The piston under a metal printer's bed is hot on top and water-cooled below. Between the two lies an insulating plate, which is the subject of this brief.

- Datum: middle of the cooled plate's top.
- Above: a flat heater, normally at 175 °C; a limiter cuts it off at 230 °C. With 150 K across the insulator, no more than 450 W may pass.
- Below: the cooled plate's top is 400 mm square. A felt ring lies round it, level with it, and must be held down.
- Around: a square bore of 424 mm, which the insulator may never touch.
- Four steel clamping sleeves, 16 mm in diameter, pass through it 185 mm from the middle, to the front, rear, left and right. It must stay centred on them, hot or cold.
- The heater's terminal, 24 mm in diameter, hangs 12 mm down, 98 mm left of the middle and 80 mm in front of it.
- Load: 800 kg, plus 3.3 kN of spring force at each sleeve.
- Quantity: 40 a year.

The insulator must carry load at up to 230 °C and conduct little. PEEK does both, at about 0.25 W/(m K). With 15.5 mm of it, 0.25 x 0.418² x 150 / 0.0155 = 420 W passes, within the 450 W allowed. The load is slight: (7.8 + 13.2) kN over the cooled plate's 400 x 400 mm is 0.13 MPa.

PEEK's weak point is growth. It gains 0.005% per kelvin, and over twice that above 143 °C. With the heater at 230 °C and the underside cooled, this averages about 0.7% through the thickness, or 3 mm over 418 mm, so the plate is made 418 mm square and reaches 421 mm in a bore of 424. Cold, it still overlaps the cooled plate by 9 mm all round, which holds the felt down.

Round holes would jam on the sleeves as they move outward by about 1.3 mm. Each sleeve therefore has a radial slot, 20 x 16.1 mm: 2 mm free along the radius, and close across it. Four such slots keep the plate centred at any temperature.

The 28 mm hole leaves 2 mm round the heater's terminal. The plate is milled from sheet stock; 40 a year wouldn't repay a mould.

The model, in FreeCAD:

```python
"""Piston insulator. The origin is 80 mm above the middle of the cooled plate's top; x runs right, y to the rear, z up."""

import FreeCAD as App
import Part
from FreeCAD import Vector

Z = Vector(0, 0, 1)
BORE = 424
HEATER_Z = -64.5
INSULATOR_Z = -80
THICKNESS = HEATER_Z - INSULATOR_Z

PISTON = BORE - 2
STACK_CIRCLE = 370
STACK_SLOT = (20, 16.1)
LEAD_HOLE = 28
LEAD_AT = (-98, -80)


def radial_slots():
    length, width = STACK_SLOT
    r = width / 2
    inner = STACK_CIRCLE / 2 - (length - width) / 2
    outer = STACK_CIRCLE / 2 + (length - width) / 2
    a = Vector(inner, -r, INSULATOR_Z)
    b = Vector(outer, -r, INSULATOR_Z)
    c = Vector(outer, r, INSULATOR_Z)
    d = Vector(inner, r, INSULATOR_Z)
    wire = Part.Wire([
        Part.LineSegment(a, b).toShape(),
        Part.Arc(b, Vector(outer + r, 0, INSULATOR_Z), c).toShape(),
        Part.LineSegment(c, d).toShape(),
        Part.Arc(d, Vector(inner - r, 0, INSULATOR_Z), a).toShape(),
    ])
    slot = Part.Face(wire).extrude(Z * THICKNESS)
    return [slot.rotated(Vector(0, 0, 0), Z, angle) for angle in (0, 90, 180, 270)]


# smaller than the piston, as it grows by 3 when hot
side = PISTON - 4
plate = Part.makeBox(side, side, THICKNESS, Vector(-side / 2, -side / 2, INSULATOR_Z))
plate = plate.makeFillet(10, [e for e in plate.Edges if e.BoundBox.ZLength > THICKNESS / 2])
lead_hole = Part.makeCylinder(LEAD_HOLE / 2, THICKNESS, Vector(*LEAD_AT, INSULATOR_Z))
plate = plate.cut([lead_hole] + radial_slots())

result = plate
Part.show(result)
```
